I need the first gear of a toy's drive, fixed on the motor's shaft. Measure from the face of the motor's can. The shaft is 2.0 mm across and ends at 11.8; it is knurled only from 4.5 to 7, and the can's boss ends at 1.6. The mating part is a nylon crown gear of 24 teeth, module 0.5, pressure angle 20°, which must turn at a third of the motor's speed. Its teeth lie from 8.9 to 9.9 from the can, its rim begins at 8.8, its root plane is 2.775 from the shaft's axis and its tooth tips are 1.7 from it. A post stands across the shaft's line from 13.6 on. Round the shaft there is a radius of 3.3. The motor gives 0.59 mN·m at 2,900 rpm and 3.5 stalled. Greased, indoors, 100,000 a year.

A third of the speed means 8 teeth, and that is the difficulty: at module 0.5 the roots are only 1.53 mm from the axis, which leaves about 0.5 mm over a 2 mm shaft. A hard press fit there could split the gear.

So the grip moves off the teeth. A plain hub 5 mm across and 3 mm long takes the whole knurl with 1.5 mm of wall and ends before the crown's rim. The bore is 1.98 mm, so under the teeth the fit is light. It is blind, 7.5 mm deep, and the shaft's end stops on its floor, which places the gear without a gauge.

The teeth are shifted by +0.3 module to reduce undercut; they reach 2.625 mm, 0.15 short of the crown's roots. Acetal runs well on nylon. The 0.8 mm cap takes the mould's gate in its middle, so the teeth fill evenly.

The model, in FreeCAD:

```python
"""Motor pinion. A plain hub, the teeth, and a cap that closes the bore and takes the gate.

Its origin is on the axis at the hub's open end, 4.3 from the face of the motor's can; z points away from the can.
"""

import math
import FreeCAD as App
import Part
from FreeCAD import Vector

DRAFT = 1  # degrees, on the hub
MODULE, PRESSURE_ANGLE, BACKLASH = 0.5, 20, 0.1
SHIFT = 0.3  # modules, outward, to reduce undercut
ADDENDUM = 0.95
DEDENDUM = 1.25
MOTOR_TEETH = 8
CAP_T = 0.8
MOTOR_PINION_W, MOTOR_PINION_HUB, MOTOR_PINION_BORE = 4.5, (5, 3), 1.98  # the plain hub takes the shaft's knurl; under the teeth the fit is light


def post(d, length, angle, lead):
    """A round post, d across at z = length, that narrows by angle down to z = 0; lead chamfers its low end."""
    end = d / 2 - length * slope(angle)
    tip = Part.makeCone(end - lead, end, lead)
    body = Part.makeCone(end, d / 2, length - lead, Vector(0, 0, lead))
    return tip.fuse(body).removeSplitter()


def slope(angle):
    """Rise over run."""
    return math.tan(math.radians(angle))


def tooth_angle(teeth, shift, r):
    """Half the angle, in radians, that an involute tooth takes up at radius r."""
    a = math.radians(PRESSURE_ANGLE)
    b = math.acos(min(MODULE * teeth / 2 * math.cos(a) / r, 1))
    return (math.pi / 2 + 2 * shift * math.tan(a) - BACKLASH / 2 / MODULE) / teeth + math.tan(a) - a - math.tan(b) + b


def tip_radius(teeth, shift, addendum=ADDENDUM):
    return MODULE * (teeth / 2 + addendum + shift)


def spur_outline(z, teeth, shift, start=0, addendum=ADDENDUM, dedendum=DEDENDUM):
    """A spur gear's outline at z, with a tooth at the angle start."""
    pitch = MODULE * teeth / 2
    root, tip = pitch - MODULE * (dedendum - shift), tip_radius(teeth, shift, addendum)
    foot = max(root + 0.02, pitch * math.cos(math.radians(PRESSURE_ANGLE)))
    flank = [(r, tooth_angle(teeth, shift, r)) for r in (foot, (foot + tip) / 2, tip)]
    half = flank[0][1]
    step = 2 * math.pi / teeth

    def polar(r, angle):
        return Vector(r * math.cos(angle), r * math.sin(angle), z)

    edges = []
    for i in range(teeth):
        middle = math.radians(start) + i * step
        rise = [polar(r, middle - a) for r, a in flank]
        fall = [polar(r, middle + a) for r, a in reversed(flank)]
        edges += [
            Part.LineSegment(polar(root, middle - half), rise[0]),
            Part.Arc(*rise),
            Part.LineSegment(rise[2], fall[0]),
            Part.Arc(*fall),
            Part.LineSegment(fall[2], polar(root, middle + half)),
            Part.Arc(polar(root, middle + half), polar(root, middle + step / 2), polar(root, middle + step - half)),
        ]
    return Part.Face(Part.Wire([e.toShape() for e in edges]))


def blind_bore(depth, d):
    """A press seat from z = 0 up, with a lead-in; the shaft's end stops on its floor."""
    r = d / 2
    lead_in = Part.makeCone(r + 0.2, r, 0.3)
    seat = Part.makeCylinder(r, depth - 0.3, Vector(0, 0, 0.3))
    return lead_in.fuse(seat)


hub_d, hub = MOTOR_PINION_HUB
gear = post(hub_d, hub, DRAFT, 0.3)
teeth = spur_outline(hub, MOTOR_TEETH, SHIFT).extrude(Vector(0, 0, MOTOR_PINION_W + CAP_T))
gear = gear.fuse(teeth).removeSplitter()
gear = gear.cut(blind_bore(hub + MOTOR_PINION_W, MOTOR_PINION_BORE))

result = gear.removeSplitter()
Part.show(result)
```
